A 12.4 kg underwater vehicle stands and slides on four runners, two in line on each side, and one part must serve at all four corners. Measure x from the joint amidships, outward to the end of the vehicle's frame at 210 mm. The runner hangs under feet 22 mm wide whose soles are 15 mm above the ground; they may be as short as x 0 to 32 and 160 to 210, with M4 threads at 16 and 172. At the bow, two further M4 screws pass up through it at 104 and 190. It drags over concrete, weld seams and steel in sea water, and may have to carry the whole vehicle alone. We need 200 a year.

This is a wearing part, cheap to replace: ASA, printed lying on its top face, so that the layers run lengthwise and bending doesn't pull them apart.

It is a bar of 22 × 15 mm, as wide as the feet. With the whole 122 N midway between screws 156 mm apart, the moment is 4.8 N m. Even if only the 14 mm beside a screw recess counts, that is 9 MPa.

The outer end rises 7.5 mm over the last 29, so it rides over seams. The inner end has a 5 mm slope, for when the vehicle slides the other way.

All four holes are in every piece, so one part fits each corner. The recesses are 8 mm wide and, but for the one at 190, end 7 mm above the ground. On the flat sole a 4 mm screw head therefore sits 3 mm deep, which is what may wear away before it touches. The screw at 190 lies in the rising end, where the sole is already 3.1 mm up at the outer edge of the head. In a recess like the others the head would stand 0.1 mm proud and scrape on seams from the first day. This recess therefore ends 10 mm above the ground, which sinks that edge 2.9 mm and leaves 5 mm of plastic to clamp. The screw there is M4 × 25 instead of M4 × 30, which would run out of thread.

The model, in OpenSCAD:

```openscad
// Skid.

$fn = 96;

CLEAR_4 = 4.5;
PRINT_PLAY = 0.2;
HULL_HALF = 210;
SKID_W = 22;
SKID_H = 15;
SKID_NOSE = [29, 7.5];
SKID_HEEL = 5;
SKID_SCREWS = [16, 172];
SKID_SEAT = 7;
SKID_NOSE_SEAT = 10;  // the screw in the rising end sits deeper, and is M4 x 25
POD_LOCK_X = 104;
LAMP_LOCK_X = 190;

LOCK_XS = [POD_LOCK_X, LAMP_LOCK_X];

HEAD_R = 4;
CHAMFER = 0.4;
eps = 0.01;

module body() {
    length = HULL_HALF - PRINT_PLAY;
    side_h = SKID_H - CHAMFER;

    hull() {
        rotate([90, 0, 0])
            linear_extrude(SKID_W, center = true)
                polygon([
                    [PRINT_PLAY, side_h],
                    [PRINT_PLAY, SKID_HEEL],
                    [SKID_HEEL, 0],
                    [HULL_HALF - SKID_NOSE[0], 0],
                    [HULL_HALF, SKID_NOSE[1]],
                    [HULL_HALF, side_h]
                ]);

        // chamfered top edges
        translate([PRINT_PLAY + length / 2, 0, side_h])
            linear_extrude(CHAMFER, scale = [1 - 2 * CHAMFER / length, 1 - 2 * CHAMFER / SKID_W])
                square([length, SKID_W], center = true);
    }
}

// Screw hole from below, its head seated at the given height
module screw_hole(seat) {
    translate([0, 0, -eps]) {
        cylinder(h = SKID_H + 2 * eps, d = CLEAR_4);
        cylinder(h = seat + eps, r = HEAD_R);
    }
}

difference() {
    body();
    for (x = concat(SKID_SCREWS, LOCK_XS))
        translate([x, 0, 0])
            screw_hole(x == LAMP_LOCK_X ? SKID_NOSE_SEAT : SKID_SEAT);
}
```
